Design the propeller for the two rotors of a tail-sitting drone that turn anticlockwise, seen from the front. It both lifts the aircraft in hover and pulls it along in cruise, with no change of pitch: 4.5 N at 7,900 rpm, 10.5 N at 12,000 rpm, and useful thrust at 15 m/s.

The wing's skin passes about 124 mm from the rotor's axis, so keep inside a radius of 118 mm.

From the motor's flat face, z = 0, rises a 10 mm boss, 6 high, with two flats 7.2 apart. An M6 stud continues to z 16. A disc spring, 12 × 6.2 × 0.6, and an 11 mm round nut clamp the hub, and the nut needs 6 mm of thread. Clockwise motors have three flats; on those this propeller must not go down.

Users swap it in the field and now and then hit grass. 6,000 a year.

Hover wants a large disc and cruise wants pitch. I take two blades 216 mm across, 10 mm inside the limit, with 152 mm of pitch. At 12,000 rpm that advances 200 × 0.152 = 30 m/s, so at 15 m/s the blades still pull at moderate speed.

Glass-filled nylon, injection moulded, suits thin twisted blades that meet grass. Measured square to the blade, they thicken from 0.9 mm at the tip to about 3.2 mm at the hub. The trailing edge is kept at 0.65 mm along the axis so that it fills; square to the blade that is 0.53 mm near the root and 0.63 mm at the tip. The blade angle stops rising at 36 degrees near the root.

The hub is 16.6 across and 13 high. Its socket copies the two flats with 0.15 mm of play a side, so the flats carry the torque and a three-flat boss cannot enter. A recess 3.6 deep takes the disc spring at z 9.4. With the spring pressed flat, the nut starts at z 10 and has its 6 mm of stud.

The hub's draft runs two ways. Between and above the blades its wall narrows by 0.6 degrees upward from z 0. Under the blades it is shaped by the mould half that draws off toward the motor's side, and the same lean would catch that half by up to 0.1 mm. So under each blade the wall leans the other way, narrowing by 0.6 degrees toward z 0. It stands proud of the hub beside it, by 0.05 mm at z 0 and up to 0.26 mm at the leading edge, and its sides spread by 5 degrees toward z 0, so that the two halves part there without rubbing.

The model, in CadQuery:

```python
"""Propeller CCW."""

import math
import cadquery as cq

DRAFT = 1
SEAM_DRAFT = 0.6
DRIVE_D = 10
DRIVE_FLAT = 3.6
DRIVE_H = 6
DRIVE_PLAY = 0.15
STUD_D = 6
PROP_PITCH, ROOT_ANGLE, BLADE_H = 152, 36, 6.6
BLADE_ROWS = [(6, 4.6, -2.6, 4.2), (15, 6, -2, 3.8), (26, 7.8, -4.2, 2.9), (39, 9.1, -7.4, 2.3), (50, 9.3, -8.5, 2), (68, 8, -7.3, 1.7),
              (88, 5.5, -4.9, 1.35), (103, 3.2, -3.2, 1.1), (108, 0.6, -2.9, 1)]
BLADE_EDGE = 0.65
HUB_D, HUB_H, HUB_SINK = 16.6, 13, 3.6
FOOT_Y, FOOT_PROUD, FOOT_FLARE = (-2.7, 4.9), 0.05, 5      # the hub's wall under a blade: its rear and front, just past the blade's edges; its step at z 0; the lean of its sides
DISC_SPRING = (12, 6.2, 0.6)        # drawn pressed flat: it keeps about 600 N on the hub, and follows 0.3 of creep


def peg(d, z0, z1, draft=DRAFT):
    """A round peg, d across at z0, that narrows toward z1."""
    base, high = cq.Vector(0, 0, z0), z1 - z0
    if not draft:
        return cq.Workplane(obj=cq.Solid.makeCylinder(d / 2, high, base))
    return cq.Workplane(obj=cq.Solid.makeCone(d / 2, d / 2 - high * math.tan(math.radians(draft)), high, base))


def row_at(rows, at):
    """The row at a place between the given ones, on curves that never overshoot them."""
    k = min(max(sum(row[0] <= at for row in rows) - 1, 0), len(rows) - 2)
    step = rows[k + 1][0] - rows[k][0]
    t = (at - rows[k][0]) / step

    def slope(i, column):
        rates = [(b[column] - a[column]) / (b[0] - a[0]) for a, b in zip(rows[max(i - 1, 0):i + 1], rows[max(i, 1):i + 2])]
        return 2 * rates[0] * rates[-1] / (rates[0] + rates[-1]) if rates[0] * rates[-1] > 0 else 0

    return (at, *((1 + 2 * t) * (1 - t) ** 2 * rows[k][c] + t * t * (3 - 2 * t) * rows[k + 1][c]
                  + step * t * (1 - t) * ((1 - t) * slope(k, c) - t * slope(k + 1, c)) for c in range(1, len(rows[k]))))


def even(rows, count, weights):
    """So many rows at even steps along the curve that the weighted columns describe: a loft through uneven sections bulges."""
    fine = [row_at(rows, rows[0][0] + (rows[-1][0] - rows[0][0]) * i / 500) for i in range(501)]
    run = [0]
    for a, b in zip(fine, fine[1:]):
        run.append(run[-1] + math.hypot(b[0] - a[0], *(w * (b[c] - a[c]) for c, w in weights.items())))
    spots = list(zip(run, (row[0] for row in fine)))
    return [row_at(rows, row_at(spots, run[-1] * i / (count - 1))[1]) for i in range(count)]


def curve(points):
    return cq.Edge.makeSpline([cq.Vector(*p) for p in points], parameters=list(range(len(points))))


def blade_slope(r):
    return min(PROP_PITCH / (2 * math.pi * r), math.tan(math.radians(ROOT_ANGLE)))


def blade_rows():
    return even(BLADE_ROWS, 22, {1: 2})


def blade_section(r, lead, trail, thick):
    back, face = [], []
    for k in range(8):
        u = (1 - math.cos(0.8 * math.pi * k / 7)) / (1 - math.cos(0.8 * math.pi))
        y = lead + u * (trail - lead)
        chord, body = BLADE_H + y * blade_slope(r), (thick - BLADE_EDGE) * 2.6 * math.sqrt(u) * max(1 - u, 0)
        edge = BLADE_EDGE / 2 * u ** 0.2
        back.append((r, y, chord + 0.8 * body + edge))
        face.append((r, y, chord - 0.2 * body - edge))
    return cq.Wire.assembleEdges([curve(back[::-1] + face[1:]), cq.Edge.makeLine(cq.Vector(*face[-1]), cq.Vector(*back[-1]))])


def drive_seat(grow=0.0):
    """The section of a bell's drive boss or, grown by its play, of the hub's socket."""
    r, flat = DRIVE_D / 2 + grow, DRIVE_FLAT + grow
    y = math.sqrt(r ** 2 - flat ** 2)
    return (
        cq.Workplane("XY")
        .moveTo(-flat, -y)
        .threePointArc((0, -r), (flat, -y))
        .lineTo(flat, y)
        .threePointArc((0, r), (-flat, y))
        .close()
    )


def blade_foot():
    """The hub's wall under a blade: the lower mould half shapes it, so it narrows toward z 0."""
    (rear, front), flare = FOOT_Y, math.tan(math.radians(FOOT_FLARE))
    rear_top, front_top = [BLADE_H + y * blade_slope(HUB_D / 2) for y in FOOT_Y]
    return (
        cq.Workplane("YZ", origin=(STUD_D / 2, 0, 0))
        .polyline([(rear - rear_top * flare, 0), (front + front_top * flare, 0), (front, front_top), (rear, rear_top)])
        .close()
        .extrude(HUB_D)
        .intersect(peg(HUB_D + 2 * FOOT_PROUD, 0, HUB_H, -SEAM_DRAFT))
    )


propeller = peg(HUB_D, 0, HUB_H, SEAM_DRAFT).faces(">Z").edges().fillet(0.8)

blade = cq.Workplane(obj=cq.Solid.makeLoft([blade_section(*row) for row in blade_rows()]))
for part in (blade, blade_foot()):
    propeller = propeller.union(part).union(part.rotate((0, 0, 0), (0, 0, 1), 180))

result = (
    propeller
    .cut(peg(DISC_SPRING[0] + 0.2, HUB_H - HUB_SINK, HUB_H + 1, -DRAFT))
    .cut(peg(STUD_D + 0.2, 0, HUB_H, 0))
    .cut(drive_seat(DRIVE_PLAY).extrude(DRIVE_H + 0.3, taper=SEAM_DRAFT))
)
```
